Two bars tie the left and right legs of a spraying drone together. At bar height the leg axes are 427 mm apart, and the legs are 30 mm tubes. A clamp on each leg takes a 20 mm round bar and holds it with an M4 cross bolt 45 mm in from the leg's axis. On the front bar a radar is keyed by an M3 screw through the middle. This screw must be level, while the clamp bolts tilt 7.6° with the legs. A heavy landing pulls a bar with about 160 N, and two people may lift the empty craft by the bars, with 250 N at the middle of each. Bars are splashed and hosed. The yearly number is 800, front and rear alike.

Lifting decides the section. Between clamp bolts 337 mm apart, 250 N gives 21 N m. In a 20 x 1.5 mm tube that is 56 MPa, far below what 6061-T6 bears, and the landing pull adds about 2 MPa. A solid bar would weigh 330 g instead of 92 g for strength that nothing here needs.

So the part is drawn tube, sawn to 390 mm, drilled in a jig and anodised. Each end stops 18.6 mm from the leg's axis, just clear of the leaning leg.

Two 4.5 mm holes take the clamp bolts. The 3.4 mm hole in the middle is turned 7.6° from them, which sets the radar level without any adjustment, but only one way round. Turned end for end, the bar still fits its clamps and tips the radar by 15.2°. So a second 3.4 mm hole, drilled in the same jig 50 mm from the end, marks the end that goes to the left leg (+x in the model). It stays in sight beside the clamp from front and rear, and lifting bends the bar there only a seventh as much as in the middle. The rear bar has both 3.4 mm holes too and doesn't use them, so one part serves both places.

The model, in OpenSCAD:

```openscad
// Crossbar. The origin is its middle, x runs toward the left leg and y along the clamp bolts, so the model lies turned 7.6° from its place on the front legs.

$fn = 96;
eps = 0.5;

ARM_Z = 555;
CLEAR_M3 = 3.4;
CLEAR_M4 = 4.5;
CORNER_H = 61.8;
BEAM_BOTTOM = ARM_Z - CORNER_H / 2;
LEG_SPLAY = 10;
LEG_TOP_X = 167;
LEG_RAKE = 7.5;     // front legs
BAR_D = 20;
BAR_WALL = 1.5;
BAR_Z = 260;
BAR_GAP = 19;
TEE_BOLT = 45;

TEE_X = LEG_TOP_X + (BEAM_BOTTOM - BAR_Z) * tan(LEG_SPLAY);
CROSSBAR_HALF = round(TEE_X - BAR_GAP);
AIM = atan(tan(LEG_RAKE) / cos(LEG_SPLAY));

// Hole through both walls, along y when turn is 0.
module bore(x, d, turn = 0) {
    translate([x, 0, 0])
        rotate([90 + turn, 0, 0])
            cylinder(d = d, h = BAR_D + 2 * eps, center = true);
}

module tube() {
    rotate([90, 0, 90])
        linear_extrude(height = 2 * CROSSBAR_HALF, center = true)
            difference() {
                circle(d = BAR_D);
                circle(r = BAR_D / 2 - BAR_WALL);
            }
}

difference() {
    tube();
    for (s = [1, -1])
        bore(s * (TEE_X - TEE_BOLT), CLEAR_M4);
    bore(0, CLEAR_M3, AIM);     // keeps the radar level
    bore(CROSSBAR_HALF - 50, CLEAR_M3);     // marks the end for the left leg
}
```
